All the valves of a lifter's control box, about 3 kg, are to be piped on one plate at the bench and then pushed into the box from the front, through an opening 287 mm wide that is clear from 20 to 280 mm above the floor. In x from the centreline and z from the floor, in mm, the plate rests on 10 mm M5 standoffs at (-70,70), (70,70), (-70,258) and (124,180), and passes a 24 mm grommet at (100,127). M4 screws from the front, reaching 5 mm past the units' feet, hold the units at (-67,127), (9,127), (30,215), (100,215), (1,80), (57,80), (16,257), (71,257), (-57,86), (-13,86), (-80,153), (-42,153), (88,100), (126,100), (-123,165), (-93,195), (-1,190.5), (71,169.5), (-16,29.5) and (-88,50.5). 200 a year.

Every unit should come off from the front with the plate still in the box, so the plate itself must hold the threads. Loose nuts behind it could not be reached. I make it of 4 mm aluminium 5052: M4 then gets 4 / 0.7 = 5.7 turns, enough for light valves. The screws stand out 1 mm at the back, well within the 10 mm of the standoffs.

The plate measures 272 x 254 mm, from 23 to 277 mm above the floor. That passes the opening with 3 mm to spare above and below and 7.5 mm at each side, so it goes straight in.

The outline, the four 5.5 mm standoff holes and the 24 mm grommet hole are laser-cut. The twenty M4 holes are drilled and tapped in a jig, which keeps the threads clean and in place. Aluminium needs no coat inside the box.

CAD program (OpenSCAD, mm):

```openscad
// Backplate, drawn lying flat: x is from the centreline, y is the height above the box's floor (the brief's z), and z = 0 is the front face.

$fn = 96;

M4 = 4;
M5_CLEARANCE = 5.5;

BACKPLATE = [272, 254];
BACKPLATE_R = 5;
BACKPLATE_T = 4;
BACKPLATE_Z = 150;
STANDOFF_XZ = [[-70, 70], [70, 70], [-70, 258], [124, 180]];
MAIN_Z = 180;
REGULATOR_X = -108;
MANIFOLD_SCREWS = [[34, 10.5], [106, -10.5]];
AIR_MANIFOLD_X = -35;
VACUUM_MANIFOLD_X = 18;
VACUUM_Z = 40;

// Units: x, z, screws
LIFT_VALVE = [-23, 127, [-44, 32]];
GRIP_VALVE = [65, 215, [-35, 35]];
BLOW_VALVE = [29, 80, [-28, 28]];
EJECTOR = [66, 257, [-50, 5]];
VACUUM_SWITCH = [-35, 86, [-22, 22]];
RAISE_LOCK = [-61, 153, [-19, 19]];
RELEASE_LOCK = [107, 100, [-19, 19]];
UNITS = [LIFT_VALVE, GRIP_VALVE, BLOW_VALVE, EJECTOR, VACUUM_SWITCH, RAISE_LOCK, RELEASE_LOCK];
FEED_XZ = [100, 127];
GROMMET_HOLE = 24;
REGULATOR_SCREWS = [[-15, -15], [15, 15]];
UNIT_SCREW_XZ = concat(
    [for (u = UNITS, x = u[2]) [u[0] + x, u[1]]],
    [for (s = REGULATOR_SCREWS) [REGULATOR_X, MAIN_Z] + s]
);
MANIFOLD_SCREW_XZ = concat(
    [for (s = MANIFOLD_SCREWS) [AIR_MANIFOLD_X, MAIN_Z] + s],
    [for (s = MANIFOLD_SCREWS) [VACUUM_MANIFOLD_X, VACUUM_Z] - s]
);

module rounded_rectangle(size, r) {
    offset(r = r)
        square([size[0] - 2 * r, size[1] - 2 * r], center = true);
}

module holes(places, d) {
    for (p = places)
        translate(p)
            circle(d = d);
}

translate([0, 0, -BACKPLATE_T])
    linear_extrude(height = BACKPLATE_T)
        difference() {
            translate([0, BACKPLATE_Z])
                rounded_rectangle(BACKPLATE, BACKPLATE_R);
            holes(STANDOFF_XZ, M5_CLEARANCE);
            holes([FEED_XZ], GROMMET_HOLE);
            holes(concat(UNIT_SCREW_XZ, MANIFOLD_SCREW_XZ), M4);
        }
```
